The exhaust air of a robot vacuum leaves through its side wall, and this part covers the outlet. Datum is the middle of the ledge on which it stands. Two upright guides, 38.2 mm apart and about 2 mm deep, take it from above; the top cover holds it down 34 mm over the ledge. The wall in front is open for 16 mm to each side, from 2.5 mm up.

Behind it ends a duct whose inside is 28.2 mm wide, centred, and runs from 2.9 to 18.6 mm up. The blower's outlet has 238 mm² of free area, and the part must not throttle it. Nothing thicker than 3 mm may get in. The air is filtered and warm. Quantity: 100,000 a year.

Air has to pass and fingers must not, so the pattern comes first. Seven upright slots, 2.6 mm wide and 15.5 high, stand 4 mm apart. Together they open 7 × 39 = 273 mm², more than the blower's 238, and each is narrower than the 3 mm limit. They span 26.6 mm, inside the duct's 28.2, and their height nearly matches the duct's mouth.

The bars between them are 1.4 mm wide. They are short and tied at both ends, so a plate of 1.8 mm is stiff enough, and it fits the 2 mm guides. Above the slots the plate is closed up to the cover, 38 by 34 mm in all.

It is moulded in ABS. All slots run straight through with a little draft, so two plain mould halves make it without slides.

The part in build123d (millimetres):

```python
"""Grille. Slides down into the left wall, at the end of the exhaust duct. Drawn lying on its inner face: y is the height over the ledge, z points out of the robot"""

import math
from build123d import *

DRAFT = 0.6
SEAM_Z = 61
PANEL_W = 38
PANEL_T = 1.8
PANEL_Z = 27
ADD, CUT = Mode.ADD, Mode.SUBTRACT
FAR = 400


def oblong(x0, x1, y0, y1, radius=0):
    with BuildSketch() as sketch:
        with Locations(((x0 + x1) / 2, (y0 + y1) / 2)):
            Rectangle(abs(x1 - x0), abs(y1 - y0))
        if radius:
            fillet(sketch.vertices(), radius)
    return sketch.sketch


def plate(width, depth, radius=0, at=(0, 0)):
    return oblong(at[0] - width / 2, at[0] + width / 2, at[1] - depth / 2, at[1] + depth / 2, radius)


def drawn(sketch, root, tip, draft=DRAFT, on=Plane.XY):
    """The solids of a sketch, extruded between two levels of a plane, their sides leaning in toward the tip."""
    solids = []
    for face in sketch.faces():
        solid = Solid.extrude(face.moved(Location((0, 0, root))), (0, 0, tip - root))
        if draft:
            sides = [f for f in solid.faces() if abs(f.normal_at().Z) < 0.5]
            solid = solid.draft(sides, Plane((0, 0, root), z_dir=(0, 0, tip - root)), draft)
        solids.append(solid.moved(on.location))
    return solids


def level_edges(shape, z):
    return shape.edges().filter_by(lambda edge: all(abs(edge.position_at(t).Z - z) < 0.001 for t in (0, 0.5, 1)))


def rooted(solid, z, radius):
    """A wall or boss that starts at the level z, with a fillet all round its root."""
    slab = drawn(plate(2 * FAR, 2 * FAR), z, z - math.copysign(1, solid.center().Z - z), 0)[0]
    standing = (slab + solid).solid()
    return (standing.fillet(radius, level_edges(standing, z).filter_by(lambda edge: edge.length < 2 * FAR - 1)) - slab).solid()


def rise(sketch, root, tip, mode=ADD, draft=DRAFT, on=Plane.XY, pair=False, radius=0):
    """Extrude with draft; pair repeats the feature on the left side, and radius rounds its root."""
    solids = [rooted(s, root, radius) if radius else s for s in drawn(sketch, root, tip, draft, on)]
    add(solids + [s.mirror(Plane.YZ) for s in solids if pair], mode=mode)


PANEL_H = SEAM_Z - PANEL_Z

with BuildPart() as grille:
    rise(oblong(-PANEL_W / 2, PANEL_W / 2, 0, PANEL_H, 0.8), 0, PANEL_T)
    for k in range(-3, 4):
        rise(plate(2.6, 15.5, 1.2, (4 * k, 11.2)), PANEL_T, 0, CUT)

result = grille.part
```
